Job: hold the top of a square upright under the overhead arm of a cable machine, and stop the carriage that slides on that upright.

Datum: where the upright's axis meets the arm's underside. Distances are downward.

- The upright is 44.45 mm square and ends 2.5 mm below the datum.
- Two M10 bolts cross it from side to side, at 17.5 and 57.5 mm.
- The arm is 76.2 mm wide. Its underside falls 4° toward the rear, and the part is joined to it permanently. In front of the upright the underside has an opening 56 mm wide, whose rear edge is 25.7 mm in front of the datum.
- At its highest locked setting, the carriage's top is at 73.5 mm. The part must stay above that, and stop the carriage soon after.
- The upright enters from below during assembly.
- Load: 2.2 kN downward from arm to upright, through the bolts.
- Indoor use, 2,400 a year.

A U of sheet steel holds the upright on three sides and gives the bolts two walls to clamp. I use 3.04 mm S235, laser cut with its holes, bent on a press brake, then welded to the arm and powder coated.

The U is 51 mm wide outside and 44.9 mm inside, 0.47 mm more than the upright. The powder coat on the two walls takes about 0.15 mm of that, so the upright slides in with about 0.3 mm of play and the bolts draw the walls in. It is 50 mm deep, so the side walls cover the upright's full depth.

The side walls' top edges slope at 4° to follow the arm, from 72.9 mm high at the web to 69.8 mm at the open rear. The welds run along these two walls, as the arm's opening starts 0.2 mm in front of the web and leaves no ledge for a fillet there. The bottom edge is 71.5 mm below the datum, which leaves the carriage 2 mm of free movement at its top setting.

Two bolts bear on four wall holes: 2,200 / (4 × 10 × 3.04) = 18 MPa. The lower hole leaves 8.5 mm of metal to the edge.

The part in OpenSCAD (millimetres):

```openscad
/*
Top socket, lying on its web: y runs up from the bottom edge, z to the rear from the web's front.

The brief's datum is at y = 71.5, z = 25.5. ARM_Z, SOCKET_Z and TOP_BOLTS are heights above the floor;
in arm_z, y runs to the rear from the upright's axis.
*/

$fn = 96;

SHEET = 3.04;
TUBE_H = 50.8;
BOLT_HOLE = 11;
ARM_Z = 1982;
ARM_SLOPE = 4;
SOCKET_W = 51;
SOCKET_DEPTH = 50;
SOCKET_Z = 1885;
TOP_BOLTS = [1899, 1939];
eps = 0.01;

// Height of the arm's centre line at y, or of a line parallel to it.
function arm_z(y, above = 0) =
    ARM_Z - y * tan(ARM_SLOPE) + above / cos(ARM_SLOPE);

// Rectangle standing on the x axis, with rounded corners.
module rounded(width, height, r) {
    translate([-width / 2, 0])
        offset(r = r) offset(delta = -r)
            square([width, height]);
}

// Sheet bent to a U that opens toward +z, with an inner radius of t; the child is its outline in y and z.
// reach is more than the outline's length and depth.
module channel(width, t, reach) {
    intersection() {
        rotate([90, 0, 0])
            linear_extrude(height = 2 * reach, center = true)
                difference() {
                    rounded(width, reach, 2 * t);
                    translate([0, t])
                        rounded(width - 2 * t, reach, t);
                }
        rotate([90, 0, 90])
            linear_extrude(height = 2 * width, center = true)
                children();
    }
}

height = arm_z(2 * SHEET - SOCKET_W / 2, -TUBE_H / 2) - SOCKET_Z;
slope = ARM_SLOPE;
holes = [for (z = TOP_BOLTS) z - SOCKET_Z];

module side() {
    difference() {
        polygon([
            [0, -eps],
            [height, -eps],
            [height, 2 * SHEET],
            [height - (SOCKET_DEPTH - 2 * SHEET) * tan(slope), SOCKET_DEPTH],
            [0, SOCKET_DEPTH]
        ]);
        for (at = holes)
            translate([at, SOCKET_W / 2])
                circle(d = BOLT_HOLE);
    }
}

channel(SOCKET_W, SHEET, 2 * max(height, SOCKET_DEPTH))
    side();
```
